- The lower bar of a parallelogram that raises and lowers a monitor. Datum: its rear pivot.
- Pivots: 240 mm apart, on 5 mm rivets. At each end it straddles a casting with round pads, 12 mm in diameter and 24.8 mm over their faces.
- The upper bar is a channel, 32.8 mm wide inside, whose sides hang 21 mm below its own pivot line from 30 mm ahead of its rear pivot; behind that they slope up, to 7 mm at the rear end. The two pivot lines are 21 mm apart with the arm 22 degrees down, 33.1 mm at 29 degrees up, where they are furthest apart, and 32 mm at 45 degrees up. No finger may get between the bars.
- A gas spring, 18 mm in diameter, runs lengthwise between the bars.
- Under its middle goes a cable clip with one M4 screw. The clip has a key 13.6 mm wide and 1.5 mm high, to stop it turning.
- Load: up to 460 N of compression, and a share of 7 N m of sideways moment when the screen is turned aside.
- 60,000 a year, at low cost.

A channel open at the top leaves room for the gas spring and closes the gap at the sides. It is 28 mm wide, so it runs inside the upper bar. Its flanges rise 12 mm above the pivots: with the upper bar's 21 mm that makes 33. At the largest spacing of 33.1 mm only a slit of 0.1 mm is left, which no finger can enter, except at the rear. There the upper bar's sides slope up, and a gap opens beside the casting, 8 mm high at 8 mm ahead of the link's rear pivot and 14 mm right above it: a child's fingertip fits, and the bars shear it as the arm comes down. Higher flanges can't close it: behind the pivot they would hit the casting's shoulder when the arm is up, and if they end above the pivot, a hole of some 9 mm stays open between them and the shoulder with the arm 10 degrees up. So I ask the casting's designer to fill the gap before the arm is made: inside the upper bar the casting's sides are to be built out to 31.5 mm over their faces, from the shoulder to 22 mm ahead of the upper pivot, and down to 1 mm above this link's flanges as they lie at 45 degrees up. Only the seats of the upper pivot's bushes stay 30.6 mm apart, or the upper bar won't go over them. That leaves no opening over 7 mm at any height of the arm. This link suits the built-out casting as it is: its flanges come no nearer than that 1 mm, and swing away as the arm comes down.

I press it from 1.5 mm S355. The compression is light work: 460 N on two 5 mm holes is 31 MPa of bearing pressure. The sideways moment is harder on it, and the notch beside the front lug is its weak spot.

Three oblong beads, 1.5 mm deep, stiffen the web. The middle and front ones are pressed inwards, and the middle one's hollow takes the clip's key. A 5.4 mm hole there takes a pressed-in M4 nut.

The channel and beads are formed in one press tool. The link is trimmed and pierced afterwards, so the pivots keep their 240 mm.

The model, in CadQuery:

```python
"""Bottom link."""

import math
import cadquery as cq

LINK_L = 240
PAD_X = 12.4
SHEET = 1.5
RIVET_D = 5
LINK_PLAY = 0.1
SIDE_PLAY = 0.1
LOW_HALF, LOW_WEB, LOW_WEB_END, LOW_SKIRT, LOW_LUG = PAD_X + SIDE_PLAY + SHEET, 10, 15, 12, 7
BEADS = [(0, 45, 14, -1), (55, 181, 17.5, 1), (192, LINK_L, 15, 1)]  # from s, to s, width, inward or outward
BEAD_H, LINK_CLIP_S, CLINCH_HOLE = 1.5, 142, 5.4


def emboss(length, width, y, z, way):
    """A round-ended boss with 45 degree walls, by the sizes of its base; it stands on z, along y."""
    plane = cq.Plane(origin=(0, y, z), xDir=(1, 0, 0), normal=(0, 0, way))
    return cq.Workplane(plane).slot2D(length, width, 90).extrude(BEAD_H, taper=45)


def trough(half, web, radius):
    """A long block with its lower edges rounded, standing on z = -web."""
    return (
        cq.Workplane("XY", origin=(0, -LINK_L / 2, -web))
        .box(2 * half, LINK_L + 30, 30, centered=(True, True, False))
        .edges("|Y and <Z")
        .fillet(radius)
    )


LOW_END = [(LOW_WEB_END, -6, 0.8), (-LOW_LUG, -6, 6), (-LOW_LUG, 6, 6), (8, LOW_SKIRT, 15)]


def side_profile():
    """The link seen from the side, from a pivot at the origin to one at y = -LINK_L."""
    end = [(LOW_WEB_END, -2 * LOW_WEB)] + [(s, z) for s, z, _ in LOW_END]
    points = [(-s, z) for s, z in end] + [(s - LINK_L, z) for s, z in end[::-1]]
    side = cq.Workplane("YZ").polyline(points).close().extrude(20, both=True)
    for s, z, radius in LOW_END:
        for y in (-s, s - LINK_L):
            side = side.edges(cq.selectors.NearestToPointSelector((0, y, z))).fillet(radius)
    return side


# A U section with its web at the bottom, bent to an inside radius of one thickness
low = trough(LOW_HALF, LOW_WEB, 2 * SHEET).cut(trough(LOW_HALF - SHEET, LOW_WEB - SHEET, SHEET))

for start, end, width, way in BEADS:
    length, y = end - start, -(start + end) / 2
    grow = SHEET * math.tan(math.radians(22.5))
    raised_z = (1 + way) * SHEET / 2 - LOW_WEB
    hollow_z = (1 - way) * SHEET / 2 - LOW_WEB
    low = low.union(emboss(length + grow, width + grow, y, raised_z, way))
    low = low.cut(emboss(length - grow, width - grow, y, hollow_z, way))

low = low.intersect(side_profile())

rivet_holes = (
    cq.Workplane("YZ")
    .pushPoints([(0, 0), (-LINK_L, 0)])
    .circle((RIVET_D + LINK_PLAY) / 2)
    .extrude(30, both=True)
)
clinch_hole = (
    cq.Workplane("XY", origin=(0, -LINK_CLIP_S, 0))
    .circle(CLINCH_HOLE / 2)
    .extrude(30, both=True)
)

result = low.cut(rivet_holes).cut(clinch_hole)
```
